Two of these, 32 mm apart inside, form the shin of a robot's leg. Please make left and right identical. Datum: knee axis, x toward the servo's tail, y up.

- Knee servo between them: M2 holes at (30.5, ±13.5) and (36, ±8). A panel 20 mm wide stands 2 mm proud of the case and ends at x = 32.5.
- Cross post: M3 at (64, −6).
- Foot: M3 at (76, −69). It is a plate 4 mm thick on a line sloping 57° down. Its pegs are 5 mm long and 2 mm high, centred 6.5 mm each way from the screw along that line.
- The toe touches the floor near (92, −93). If it catches while the hip swings, it sees 19 N sideways.

Weight here costs torque at every step. The yearly need is 6,000.

Sideways load governs. 19 N acting 110 mm from the servo's screws is 2.1 N m. The two plates are joined only at the servo, the post and the foot, with no web between them, so they bend across their thickness. At worst each bends alone, with half of that: 1.05 N m. Two limbs 5.5 mm wide and 2 mm thick have a section modulus of 7.3 mm³, which makes about 143 MPa. Aluminium 5052-H32 yields at about 190 MPa, and the full moment comes only at the screws, where the plate is wider. So 2 mm holds, and I can open the plate up.

It becomes a truss with two windows, and the limbs round them are at least 5.5 mm wide, clear of the holes and slots. The outline runs from the servo's tail past the post to the foot. At the servo it starts at x = 27.5 and is notched round the raised panel with 0.3 mm of play, so it sits flat on the flange.

The foot's pegs enter two slots of 5.3 × 4.3 mm. They fix its angle, and the 3.2 mm hole between them only has to clamp. Peg height equals plate thickness, so nothing stands out.

A flat part with no bends has no hand. It is laser-cut, tumbled and anodised.

The part in CadQuery (millimetres):

```python
"""Tibia plate."""

import cadquery as cq

M2_CLEAR = 2.2
M3_CLEAR = 3.2
FLANGE_PITCH, FLANGE_FIRST, FLANGE_ROW = 8, 6.5, 13.5
SIDE_HOLES = [(FLANGE_FIRST + k * FLANGE_PITCH, s * FLANGE_ROW) for k in range(4) for s in (1, -1)]
TAIL_HOLES = [(36, 8), (36, -8)]
PANEL_END = 32.5
PANEL_W = 20
PANEL_R = 2
KNEE_HOLES = SIDE_HOLES[6:] + TAIL_HOLES
PANEL_PLAY = 0.3
PLATE_T = 2
TIBIA_EAR = 27.5
TIBIA_RIM = [(TIBIA_EAR, 15), (30, 17), (40, 17), (68.5, -3.5), (87, -81), (80.5, -85), (40, -24), (TIBIA_EAR, -15.5)]
TIBIA_WINDOWS = [[(43, 6), (58.5, -4.5), (43, -16)], [(49, -23), (63, -13), (73, -53.5), (68, -56)]]
POST_AT = (64, -6)
FOOT_AT, FOOT_SLOPE = (76, -69), -57
SLOT_PLAY = 0.3
FOOT_T = 4
PEG_L, PEG_AT = 5, 6.5

truss = cq.Workplane("XY").polyline(TIBIA_RIM).close()
for window in TIBIA_WINDOWS:
    truss = truss.polyline(window).close()

panel = (
    cq.Workplane("XY")
    .box(PANEL_END + PANEL_PLAY, PANEL_W + 2 * PANEL_PLAY, PLATE_T, centered=(False, True, False))
    .edges("|Z")
    .fillet(PANEL_R)
)

knee_holes = cq.Workplane("XY").pushPoints(KNEE_HOLES).circle(M2_CLEAR / 2).extrude(PLATE_T)
post_holes = cq.Workplane("XY").pushPoints([POST_AT, FOOT_AT]).circle(M3_CLEAR / 2).extrude(PLATE_T)

peg_slots = (
    cq.Workplane("XY")
    .transformed(offset=(*FOOT_AT, 0), rotate=(0, 0, FOOT_SLOPE))
    .pushPoints([(PEG_AT, 0), (-PEG_AT, 0)])
    .rect(PEG_L + SLOT_PLAY, FOOT_T + SLOT_PLAY)
    .extrude(PLATE_T)
)

plate = (
    truss.extrude(PLATE_T)
    .edges("|Z")
    .fillet(0.5)
    .cut(panel)
    .cut(knee_holes)
    .cut(post_holes)
    .cut(peg_slots)
)

result = plate
```
